- Takes a hanging 22 kg robot round a level right-angled corner, from one straight rail to the next. Dry room.
- Room: centre-line radius 350 mm at most.
- The straights are 44 wide and 80 high: hollow head 45 deep with 3 mm walls, 6 mm web, 10 mm flange, a nut slot on top and two grooves below. Rollers must pass the joints without a step.
- Joint bars reach 75 mm into each end, and need straight grooves there.
- A toothed strip of 4.712 mm pitch lies on the inside of the curve. It keeps its length 21 mm inside the rail's centre line, and must fill the arc with whole teeth. A conductor housing lies on the outside. Both are held by M3 screws.
- Each end holds two 4 x 16 dowels for good, half sunk, 18 mm each side of the middle and 75 mm below the top.
- 120 a year.

The running faces have to line up with the straights, so I bend the same extrusion rather than build a corner from pieces.

The toothed strip settles the radius. At 300 mm its neutral line lies on 279 mm, and the quarter circle there is 438.25 mm long: exactly 93 teeth. That is also inside the 350 mm allowed.

At this radius the outer face stretches by 22/300, about 7%. The 6063 is therefore bent soft and aged to T6 afterwards. Holes are drilled in a jig after bending, so they don't distort.

Each end has a straight leg of 170 mm, more than the 75 mm that the joint bars need. The dowel holes are 4 mm, a press fit, and 9 mm deep. The M3 holes go through the 3 mm walls, one pair on each leg and four along the arc.

The part in CadQuery (millimetres):

```python
"""Rail bend."""

import math
import cadquery as cq

RIGHT = (1, 0, 0)
LEFT = (-1, 0, 0)
BACK = (0, 1, 0)
FRONT = (0, -1, 0)
BOTH = (-1, 1)
RAIL_W = 44
RAIL_H = 80
RAIL_HEAD, RAIL_WEB, RAIL_FLANGE, RAIL_WALL = 45, 6, 10, 3
BEND_R = 300
BEND_LEG = 170
SLOT_W, SLOT_ROOM, SLOT_LIP, SLOT_DEPTH = 6.4, 14, 3, 9  # T-slot for M6 nuts
RACK_Z = -25
RACK_H = 25
RACK_SEAT = 19.5
RACK_SCREW_Z, LEG_SCREW_X, BEND_SCREW_ANGLES = -17, 42, (4.5, 31.5, 58.5, 85.5)
GROOVE_Y, GROOVE_W = 9, 8
GROOVE_ROOM, GROOVE_LIP, GROOVE_DEPTH = 11, 2, 6.5  # the grooves are T-slots inside
CONDUCTOR_Z = -20.5
DOWEL_D, DOWEL_L, RAIL_DOWELS = 4, 16, [(s * 18, RAIL_FLANGE / 2 - RAIL_H) for s in BOTH]


def facing(point, way):
    """A place whose z axis points that way."""
    return cq.Plane(origin=point, xDir=BACK if abs(way[0]) > 0.9 else RIGHT, normal=way).location


def drills(places, d, depth):
    """Cutters for holes into the faces at these places."""
    drill = cq.Solid.makeCylinder(d / 2, depth, cq.Vector(0, 0, -depth))
    return cq.Workplane("XY").pushPoints(places).eachpoint(drill)


def chamfered(points):
    """The corners of a closed outline; a third number chamfers that corner."""
    out = []
    for before, here, after in zip(points[-1:] + points[:-1], points, points[1:] + points[:1]):
        if len(here) == 2:
            out.append(here)
            continue
        for other in (before, after):
            step = here[2] / math.dist(here[:2], other[:2])
            out.append((here[0] + (other[0] - here[0]) * step, here[1] + (other[1] - here[1]) * step))
    return out


def rail_section():
    """Outline and hollow of the extrusion, as (y, z): rack seat in front, a T-slot above, and two below for the joint bars."""
    half, web, ledge = RAIL_W / 2, RAIL_WEB / 2, RAIL_FLANGE - RAIL_H
    seat_top, seat_under = RACK_Z + RACK_H / 2 + 0.3, RACK_Z - RACK_H / 2 - 0.3
    flank = [(GROOVE_W / 2, 0), (GROOVE_W / 2, GROOVE_LIP), (GROOVE_ROOM / 2, GROOVE_LIP), (GROOVE_ROOM / 2, GROOVE_DEPTH)]
    groove = [(GROOVE_Y - s * y, z - RAIL_H) for s in BOTH for y, z in flank[::-s]]
    top = [(SLOT_ROOM / 2, -SLOT_DEPTH), (SLOT_ROOM / 2, -SLOT_LIP), (SLOT_W / 2, -SLOT_LIP), (SLOT_W / 2, 0), (half, 0, 1)]
    under = [(half, -RAIL_HEAD, 0.6), (web, -RAIL_HEAD - 2, 1.5), (web, ledge, 1.5), (half, ledge, 0.6), (half, -RAIL_H, 0.6), *groove]
    seat = [(half, seat_top), (RACK_SEAT, seat_top), (RACK_SEAT, seat_under), (half, seat_under)]
    outer = top + under + [(-y, *rest) for y, *rest in (top + seat + under)[::-1]]
    back, front, neck, floor = half - RAIL_WALL, RAIL_WALL - RACK_SEAT, SLOT_ROOM / 2 + RAIL_WALL, RAIL_WALL - RAIL_HEAD
    hollow = [(back, -RAIL_WALL, 1), (back, floor, 1), (0, floor - 2), (front, floor, 1), (front, -RAIL_WALL, 1), (-neck, -RAIL_WALL, 1), (-neck, -SLOT_DEPTH - RAIL_WALL, 1), (neck, -SLOT_DEPTH - RAIL_WALL, 1), (neck, -RAIL_WALL, 1)]
    return chamfered(outer), chamfered(hollow)


def bend_path(leg):
    return (
        cq.Workplane("XY")
        .moveTo(0, 0)
        .lineTo(leg, 0)
        .tangentArcPoint((leg + BEND_R, -BEND_R), relative=False)
        .lineTo(leg + BEND_R, -leg - BEND_R)
    )


def round_the_bend(angle):
    """From the start of the bend's first leg to that angle on its arc."""
    turn = cq.Location(cq.Vector(0, 0, 0), cq.Vector(0, 0, 1), -angle)
    return cq.Location((BEND_LEG, -BEND_R, 0)) * turn * cq.Location((0, BEND_R, 0))


RACK_SEAT_AT, CONDUCTOR_SEAT_AT = facing((0, -RACK_SEAT, RACK_SCREW_Z), FRONT), facing((0, RAIL_W / 2, CONDUCTOR_Z), BACK)
BEND_STATIONS = [
    cq.Location((LEG_SCREW_X, 0, 0)),
    *map(round_the_bend, BEND_SCREW_ANGLES),
    round_the_bend(90) * cq.Location((BEND_LEG - LEG_SCREW_X, 0, 0)),
]
BEND_SCREWS = [p * seat for seat in (RACK_SEAT_AT, CONDUCTOR_SEAT_AT) for p in BEND_STATIONS]
BEND_ENDS = ((cq.Location(), LEFT), (round_the_bend(90) * cq.Location((BEND_LEG, 0, 0)), RIGHT))
BEND_DOWELS = [p * facing((0, y, z), way) for p, way in BEND_ENDS for y, z in RAIL_DOWELS]

outer, hollow = rail_section()
bend = (
    cq.Workplane("YZ")
    .polyline(outer).close()
    .polyline(hollow).close()
    .sweep(bend_path(BEND_LEG), transition="transformed")
    .cut(drills(BEND_SCREWS, 3, RAIL_WALL + 0.5))
    .cut(drills(BEND_DOWELS, DOWEL_D, DOWEL_L / 2 + 1))
)

result = bend
```
